This nut is the externally threaded half of a small high-pressure gas union. Its end pushes on the back of a gland's collar, which is the datum; distances run from there towards the tube.

- Collar: 12.65 mm across, edge chamfered 0.2 mm. Behind it an 8.9 mm shank, with a 0.25 mm corner radius, runs to 19.35 mm, where 6.35 mm tube begins.
- The tube beyond 19.35 mm must stay uncovered for welding. The nut goes on from the tube end, and must later slide back over the start of a tube bend.
- Mating nut: 9/16-18 UNF-2B, silver plated inside. When tight, its mouth stands at 7.34 mm and its thread reaches past the datum.
- Held by a 5/8 inch open spanner against 18 N·m.
- Axial force 8 kN; -28 to 316 °C in room air; no grease.
- 50,000 a year.

Hexagon bar of 5/8 inch gives the spanner flats without milling, so the nut is turned from cold-drawn 316, yield 450 MPa. Even if heat took a third of that at 316 °C, 300 MPa would remain, against 185 MPa at most below. The mating nut's silver prevents galling.

The thread is 7 mm long. Its tip is chamfered to 12.4 mm, which leaves 6.06 mm engaged, or 4.3 turns, at 63 MPa in shear. The flat tip bears on 43 mm² of collar, 185 MPa at 8 kN. A 0.3 mm chamfer in the hole's mouth clears the shank's corner radius, and the 9.15 mm hole leaves 0.25 mm of play on the shank's diameter.

Behind the thread an 11.8 mm neck, below the thread's root, lets the tool run out. It carries only the spanner's torque, 87 MPa in shear. The hexagon starts at 10.5 mm, 3.2 mm clear of the mating nut, and is 7 mm long. The nut ends at 17.5 mm, short of the tube. A flare to 12.7 mm at the back helps it over a bend.

The part in FreeCAD (millimetres):

```python
"""Male nut."""

from math import cos, radians, sin, tan

import FreeCAD as App
import Part
from FreeCAD import Vector

SEAT_EDGE = 0.3  # on the nut's seat, clears the radius behind the gland's collar
THREAD_D = 14.29
NUT_HOLE_D = 9.15  # clears the gland's shank
MALE_AF, MALE_L, MALE_HEX_L = 15.88, 17.5, 7
MALE_CONE = (15.6, 30)  # both ends of the hexagon
NECK_D, NECK_ROOT_R = 11.8, 0.5
MALE_THREAD_L, TIP_D = 7, 12.4
FLARE_D = 12.7  # lets the nut slide back over a bend in the tube
NECK_AT = MALE_THREAD_L + (THREAD_D - NECK_D) / 2
MALE_HEX_AT = MALE_L - MALE_HEX_L


def corners(across_flats):
    """A hexagon's size across its corners."""
    return across_flats / cos(radians(30))


def drop(cone, d):
    """How far a hexagon's end cone lies behind the end face at diameter d."""
    face_d, angle = cone
    return (d - face_d) / 2 * tan(radians(angle))


def hexagon(across_flats, start, end):
    """A length of hexagon bar, with a corner on +x."""
    r = corners(across_flats) / 2
    points = [Vector(r * cos(radians(a)), r * sin(radians(a)), start) for a in range(0, 360, 60)]
    face = Part.Face(Part.makePolygon(points + points[:1]))
    return face.extrude(Vector(0, 0, end - start))


# Half section of the turned nut, from the neck's root round to the neck
d = corners(MALE_AF) + 1
outline = Part.makePolygon([Vector(x, 0, z) for x, z in (
    (NECK_D / 2 + NECK_ROOT_R, MALE_HEX_AT),
    (MALE_CONE[0] / 2, MALE_HEX_AT),
    (d / 2, MALE_HEX_AT + drop(MALE_CONE, d)),
    (d / 2, MALE_L - drop(MALE_CONE, d)),
    (MALE_CONE[0] / 2, MALE_L),
    (FLARE_D / 2, MALE_L),
    (NUT_HOLE_D / 2, MALE_L - (FLARE_D - NUT_HOLE_D) / 2),
    (NUT_HOLE_D / 2, SEAT_EDGE),
    (NUT_HOLE_D / 2 + SEAT_EDGE, 0),
    (TIP_D / 2, 0),
    (THREAD_D / 2, (THREAD_D - TIP_D) / 2),
    (THREAD_D / 2, MALE_THREAD_L),
    (NECK_D / 2, NECK_AT),
    (NECK_D / 2, MALE_HEX_AT - NECK_ROOT_R),
)])
root = Part.Arc(
    Vector(NECK_D / 2, 0, MALE_HEX_AT - NECK_ROOT_R),
    Vector(
        NECK_D / 2 + NECK_ROOT_R * (1 - cos(radians(45))),
        0,
        MALE_HEX_AT - NECK_ROOT_R * (1 - sin(radians(45))),
    ),
    Vector(NECK_D / 2 + NECK_ROOT_R, 0, MALE_HEX_AT),
).toShape()
profile = Part.Face(Part.Wire(outline.Edges + [root]))
turned = profile.revolve(Vector(0, 0, 0), Vector(0, 0, 1), 360)

# The shank is slimmer than the hexagon, so the bar only trims the head
nut = turned.common(hexagon(MALE_AF, -1, MALE_L + 1))

result = nut
Part.show(result)
```
